A drone's motor needs an air outlet between its feet and the pod roof below. Air rises from the pod, must pass up through the coils, comes down past the magnets, and has to escape sideways all round.

Heights are from the underside of the motor's feet. The stator's iron starts at 10.5 mm and is 60 mm across; its coils hang 3 mm lower, out to 28.95 mm radius. The turning skirt is 65 mm inside and 68 outside, with its lower edge at 8.3. The magnets inside it turn at 30.4 mm radius, from 10.5 mm up. An 8 mm shaft end reaches 0.9 mm below the feet.

Four studs, 6.4 mm across, stand on a 32 mm circle at 45°. Screws in them clamp the part to the roof with at least 350 N each. The roof has four 11 mm air holes at 22 mm radius, between the studs; the motor leads share one of them.

A rotor lifts 50 N. Airflow is 0.45 L/s, the air is warm, and rain is likely. Eight a drone, 40,000 a year.

The part guides air and sits in the motor's clamped joint. So it has a thin solid floor, 1.5 mm thick and 61 mm across, with little plastic to creep under the screws. PA6-GF30 stands the heat and the squeeze.

The floor repeats the four 11 mm air holes. Stud holes of 6.7 mm allow for scatter between casting and moulding, and a 19 mm bore clears the shaft.

A round baffle, 1 mm thick at its root and 0.7 mm at its edge, stands just outside the coils and ends 0.2 mm under the iron. Without it the air would go straight from the holes to the outlet and miss the windings. Its inside has 29.3 mm radius at the root and clears the coils by 0.46 mm. The play in the stud holes can take 0.15 of that, which leaves 0.31 for the moulding's own scatter. At 29 mm radius it would clear them by only 0.16 mm, and could press on the windings. The outside, 30.3 mm at the root, stays clear of the magnets.

Outside it, 24 fins of up to 1.6 mm carry a 72 mm rim. They leave gaps 6 mm high, about 1,100 mm² in all at the edge. The rim stays 0.8 mm below the turning skirt.

In the mould the two halves shut on each other between the fins, so the side openings need no slides. They meet on a face that leans by 8°, just inside the rim's bore, so that the steel doesn't scrape as it shuts. Fins with plain sides, up to 6 mm deep in glass-filled nylon, would drag in the mould, so these have 1° a side: outside that face they narrow downward, inside it upward, both from 1.6 to 1.4 mm.

The model, in CadQuery:

```python
"""Vent ring. The motor stands on its floor. The baffle sends the cooling air up through the coils; it comes down past the magnets and leaves between the fins.

The bell's fan draws 0.45 L/s in a hover, which carries 0.5 W/K, and the bell sheds as much: 50 W of losses keep the winding 50 K over the day.

Z = 0 is the floor's underside, on the pod's roof; the motor's feet stand at z = 1.5. POD_TOP and STATOR_Z are heights over the arm's axis, 15 mm below the roof's top."""

import cadquery as cq

POD_TOP = 15
AIR_HOLE_R, AIR_HOLE_D = 22, 11
RING_D, RING_H, RING_FLOOR, RING_FLOOR_D, RING_RIM, RING_RIM_BORE, RING_FINS = 72, 9, 1.5, 61, 3, 65, 24
FIN_T = (1.6, 1.39)  # a fin's thick and thin ends: 1° of draft a side
SHUT_OFF = (1, 0.2)  # between the fins the mould's halves meet so far inside the rim's bore: at z = 0 and under the rim
BAFFLE_R, BAFFLE_T, BAFFLE_GAP = 29.3, 1, 0.2  # it stands round the coil heads, up to this gap under the stator's iron
MOTOR_BOLTS = 32
BASE_STUD_HOLE = 6.7  # the studs' clearance holes in the vent ring and the pod's roof
BEARING_D = 19
STATOR_Z = 27


def turned(profile):
    """Revolves a profile of (radius, height) points about the Z axis."""
    return cq.Workplane("XZ").polyline(profile).close().revolve(360, (0, 0, 0), (0, 1, 0))


def air_holes(z1):
    """For the cooling air and the phase leads, and the motor's four studs."""
    air = cq.Workplane("XY").polarArray(AIR_HOLE_R, 0, 360, 4).circle(AIR_HOLE_D / 2).extrude(z1)
    studs = cq.Workplane("XY").polarArray(MOTOR_BOLTS / 2, 45, 360, 4).circle(BASE_STUD_HOLE / 2).extrude(z1)
    return air.union(studs)


def fin(side, foot, head):
    """What one half of the mould shapes of a fin: its side view, and its thickness at z = 0 and at the rim's underside."""
    top = RING_H - RING_RIM
    section = [(-foot / 2, 0), (foot / 2, 0), (head / 2, top), (-head / 2, top)]
    return (
        cq.Workplane("XZ").polyline(side).close().extrude(FIN_T[0], both=True)
        .intersect(cq.Workplane("YZ").polyline(section).close().extrude(RING_D))
    )


rim, floor, bore, baffle = RING_H - RING_RIM, RING_FLOOR_D / 2, RING_RIM_BORE / 2, STATOR_Z - BAFFLE_GAP - POD_TOP
low, high = (bore - SHUT_OFF[0], 0), (bore - SHUT_OFF[1], rim)
inner_fin = fin([(floor - 1, 0), low, high, (floor - 1, rim)], *FIN_T)  # its mould half leaves upward
outer_fin = fin([low, (RING_D / 2 - 0.7, 0), (RING_D / 2 - 0.4, rim), high], *FIN_T[::-1])  # and this one's downward

ring = (
    cq.Workplane("XY").circle(floor).circle(BEARING_D / 2).extrude(RING_FLOOR)
    .union(turned([(bore, rim), (RING_D / 2, rim), (RING_D / 2 - 0.1, RING_H - 1), (RING_D / 2 - 1, RING_H), (bore + 0.1, RING_H)]))
    .union(turned([(BAFFLE_R, RING_FLOOR), (BAFFLE_R + BAFFLE_T, RING_FLOOR), (BAFFLE_R + BAFFLE_T - 0.15, baffle), (BAFFLE_R + 0.15, baffle)]))
)
for k in range(RING_FINS):
    for piece in (inner_fin, outer_fin):
        ring = ring.union(piece.rotate((0, 0, 0), (0, 0, 1), 360 / RING_FINS * k))

result = ring.cut(air_holes(RING_FLOOR))
```
